Behind a robot's elbow joint the forearm leaves at a right angle. This hollow link turns the corner, and wires run through it.
- Datum: elbow seam, z = 0, its axis along z. The forearm seam lies at x = 47.5 mm, its axis along x at z = 39 mm.
- Clamps with 30° flanks grip lips of Ø59 (1.5 mm at the rim, neck Ø55.2) and Ø47.2 (1.3 mm, neck Ø44).
- Sealing rings bear on shoulders of Ø77, 4.1 mm behind the elbow seam, and Ø63, 3.3 mm behind the other.
- The neighbours have eleven teeth with 30° flanks, 30° apart, 0.75 and 0.6 mm high, and a lug 3.4 mm wide, 3.3 and 2.5 mm high, towards +x and +z. These heights count from the seam; the neighbours' faces stand 0.2 mm back from it.
- A Ø49.8 spigot enters the elbow end by 2 mm.
- Moment: 28 N m in work, 71 N m in an emergency stop.
- People work beside it. 2,500 are made a year.

The hollow has to follow a tight right angle. Straight steel cores would leave thick corners, so the bend is cast in A356 in a permanent mould, on a sand core that keeps the wall near 3.2 mm.

Outside, round sections shrink from Ø77 to Ø63 between two quarter ellipses, which leaves no corner to hit a hand. A finger can still be trapped under the bend: folded to 160°, the elbow brings the forearm's shoulder within about 16 mm of the upper arm's, and 28 N m at 47 mm press with 600 N. Where hands can reach it, the safety settings must stop the elbow at 120°, which leaves about 25 mm.

Only the ends are machined. Both flanges are turned, with bores of Ø50 and Ø40; the first clears the spigot by 0.1 mm all round. The V seats are milled 0.2 mm deeper than the teeth are high, so contact stays on the flanks. The lug's slots are 4 mm wide and 0.3 mm deeper than the lugs.

The smaller neck, Ø44 over Ø40 less the lug's slot, sees 71,000 / 2,420 = 29 N/mm² if the whole moment reaches it, which is low for this alloy. The weakest section is the flat web behind the smaller shoulder, 6.3 mm wide from neck to wall. The moment pulls on its inner edge with up to 71,000 / (π × 22²) = 47 N/mm, which would bend a web as thin as the wall with 47 × 6.3 × 6 / 3.2² = 173 N/mm² if the thin neck doesn't stiffen it. Even heat-treated to T6, A356 may yield from about 150 N/mm², so the core leaves 5 mm behind both shoulders, which brings this down to 47 × 6.3 × 6 / 5² = 71 N/mm². The casting is treated to T6 before its ends are machined, because quenching warps it. The shoulders' edges are broken so that they don't cut the sealing rings.

The part in CadQuery (millimetres):

```python
"""Elbow bend, cast in A356 and treated to T6."""

from math import cos, hypot, radians, sin, tan
import cadquery as cq

EDGE = 0.5  # lead-in chamfer
BREAK = 0.3  # on cut edges that a hand or a flat ring meets
FLANK = tan(radians(30))  # clamp faces and face teeth
TEETH = 12
TOOTH_ANGLES = [360 * k / TEETH for k in range(1, TEETH)]
LUG_SLOT = 4  # a tall lug stands for the first tooth and sets the zero: beside its slot it keeps the lips too far apart for the clamp
TOOTH_RELIEF = 0.2  # at the tips and between the lands, so that the teeth seat on their flanks without play


class Size:
    """One size of joint. Round sizes are radii."""

    def __init__(self, r, gap, lip, neck, land, tooth, mouth):
        self.r = r  # housing
        self.gap = gap  # from a seam to the shoulder beside it
        self.lip = lip  # clamped flange; this and all that follows
        self.neck = neck
        self.land = land
        self.tooth = tooth
        self.mouth = mouth

    root = property(lambda j: j.land + (j.lip - j.neck) * FLANK)
    lug = property(lambda j: j.gap - 0.8)
    lug_slot = property(lambda j: j.lug + 0.3)


MEDIUM = Size(r=38.5, gap=4.1, lip=29.5, neck=27.6, land=1.5, tooth=0.75, mouth=25)
SMALL = Size(r=31.5, gap=3.3, lip=23.6, neck=22, land=1.3, tooth=0.6, mouth=20)
BEND_HEIGHT, BEND_PORT, BEND_WALL = 39, 47.5, 3.2
BEND_WEB = 5  # behind each shoulder, where an emergency stop would bend a web as thin as the wall


def port_frame(port, height):
    """A side port's seam: z points into the casting."""
    return cq.Location(cq.Plane(origin=(port, 0, height), xDir=(0, 0, 1), normal=(-1, 0, 0)))


SEAMS = ((MEDIUM, cq.Location()), (SMALL, port_frame(BEND_PORT, BEND_HEIGHT)))


def turned(points, seam):
    """The solid turned from (r, z) points about a seam's axis."""
    return cq.Workplane("XZ").polyline(points).close().revolve(360, (0, 0, 0), (0, 1, 0)).val().moved(seam)


def lip_outline(j, face=0):
    """From a seam's face over the flange lip to the foot of the shoulder."""
    return [(j.lip, face), (j.lip, j.land), (j.neck, j.root), (j.neck, j.gap)]


def shoulder_edge(j, beyond=0):
    """The broken edge of the shoulder beside a seam."""
    return [(j.r - BREAK, j.gap), (j.r + beyond, j.gap + BREAK + beyond)]


def mouth_waste(j):
    """What is turned out of a cast port."""
    return [(0, -3), (0, 6), (j.mouth - 2, 6), (j.mouth, 4), (j.mouth, EDGE), (j.mouth + EDGE, 0)]


def face_teeth(j):
    """The seats of a seam's teeth and the slot of its lug."""
    deep = j.tooth + TOOTH_RELIEF
    wide = deep / FLANK
    length = j.lip - j.mouth + 2
    start = cq.Workplane("YZ", origin=(j.mouth - 1, 0, 0))
    seat = start.polyline([(-wide, 0), (wide, 0), (0, deep)]).close().extrude(length)
    teeth = (
        cq.Workplane("YZ", origin=(j.mouth - 1, 0, 0))
        .center(0, j.lug_slot / 2)
        .rect(LUG_SLOT, j.lug_slot)
        .extrude(length)
    )
    for angle in TOOTH_ANGLES:
        teeth = teeth.union(seat.rotate((0, 0, 0), (0, 0, 1), angle))
    return teeth.val()


def bend_body(wall):
    """Round sections between two quarter ellipses, from the elbow's size down to the forearm's."""
    x0, z0 = BEND_PORT - SMALL.gap, MEDIUM.gap
    sections = []
    for angle in range(0, 91, 18):
        c, s = cos(radians(angle)), sin(radians(angle))
        plane = cq.Plane(
            origin=(x0 - x0 * c, 0, z0 + (BEND_HEIGHT - z0) * s),
            xDir=(MEDIUM.r * c, 0, -SMALL.r * s),
            normal=(SMALL.r * s, 0, MEDIUM.r * c),
        )
        sections.append(cq.Workplane(plane).circle(hypot(MEDIUM.r * c, SMALL.r * s) - wall).val())
    return cq.Workplane(obj=cq.Solid.makeLoft(sections))


def bend_room():
    size = 100
    between_webs = cq.Workplane(
        "XY", origin=(BEND_PORT - SMALL.gap - BEND_WEB - size, 0, MEDIUM.gap + BEND_WEB)
    ).box(size, size, size, centered=(False, True, False))
    room = bend_body(BEND_WALL).intersect(between_webs)
    for j, seam in SEAMS:
        room = room.union(cq.Workplane("XY").cylinder(20, j.mouth - 1).val().moved(seam))
    return room


def make_elbow_bend():
    bend = bend_body(0)
    for j, seam in SEAMS:
        bend = bend.union(turned([(0, 0), *lip_outline(j), (0, j.gap)], seam))
    bend = bend.cut(bend_room())
    for j, seam in SEAMS:
        for waste in (mouth_waste(j), [*shoulder_edge(j, EDGE), (j.r + EDGE, j.gap - EDGE)]):
            bend = bend.cut(turned(waste, seam))
        bend = bend.cut(face_teeth(j).moved(seam))
    return bend


result = make_elbow_bend()
```
